A drone's lift rotors sit at the ends of two booms under the wing. This is the middle length of a boom, where everything attaches. Origin: boom axis, y aft, z up.

- Carbon tubes, 30 mm outside and 28.3 mm bore, slide over its ends from y = ±140 outward. 3 mm cross pins lie at y = ±154, level.
- Rotors at y = ±389 each lift with up to 59 N.
- Two 11 mm posts pass upright through it at y = -48 and 62, up to the wing.
- Two round plugs, 12.9 mm, enter from above at y = 17.5 and 32.5; motor leads run inside.
- A leg is held by level M4 screws at y = -115 and -88, on the left flank of one boom and the right flank of the other. It pushes up with 330 N at y = -46.
- The rotors must stand upright, square to the posts.
- 240 a year, one design for both sides.

This length is mostly holes, with screws and posts pressing on it. Carbon would split and crush at those places, so I use a 6061-T6 tube, sawn to 360 mm and drilled.

The outside is 28 mm, which leaves a 0.15 mm glue line in the carbon tubes over 40 mm at each end. The wall is 1.2 mm, and the bore stays open for the leads.

The worst section is at the front post's hole. A rotor bends it with 59 N x 341 mm = 20 N m; the drilled section has about 4,490 mm⁴, so the stress is near 58 MPa, well under the 240 MPa yield even with the hole's edge effect. A landing bends the tube less, about 14 N m.

Post and pin holes are drilled in one jig, because they set the rotors upright. The leg's holes go through both flanks, so one piece fits either boom.

The part in CadQuery (millimetres):

```python
"""Boom centre. Both carbon tubes are bonded and pinned over its ends. It takes the leg on either flank"""

import cadquery as cq

CLEAR = {2: 2.4, 3: 3.4, 4: 4.5}  # clearance holes by thread
CENTRE_D, CENTRE_WALL, CENTRE_Y, PYLON_Y = 28, 1.2, 180, 140
POSTS_Y = (-48, 62)
POST_D = 11
PIN_D, PIN_IN = 3, 14  # a cross pin clocks and holds each end of a boom tube
ARCH_Y = 25
BOOM_PLUG_D = 13
BOOM_PLUG_PITCH = 15
LEG_SCREWS_Y = (-115, -88)


def around(middle, width):
    return middle - width / 2, middle + width / 2


BOOM_PLUGS_Y = around(ARCH_Y, BOOM_PLUG_PITCH)
PIN_HOLE = PIN_D + 0.1
CENTRE_PINS_Y = around(0, 2 * (PYLON_Y + PIN_IN))

tube = (
    cq.Workplane("XZ")
    .circle(CENTRE_D / 2)
    .circle(CENTRE_D / 2 - CENTRE_WALL)
    .extrude(CENTRE_Y, both=True)
)

posts = cq.Workplane("XY").pushPoints([(0, y) for y in POSTS_Y]).circle(POST_D / 2).extrude(20, both=True)
boom_plugs = cq.Workplane("XY").pushPoints([(0, y) for y in BOOM_PLUGS_Y]).circle(BOOM_PLUG_D / 2).extrude(20)
leg_screws = cq.Workplane("YZ").pushPoints([(y, 0) for y in LEG_SCREWS_Y]).circle(CLEAR[4] / 2).extrude(20, both=True)
pins = cq.Workplane("YZ").pushPoints([(y, 0) for y in CENTRE_PINS_Y]).circle(PIN_HOLE / 2).extrude(20, both=True)

result = tube.cut(posts).cut(boom_plugs).cut(leg_screws).cut(pins)
```
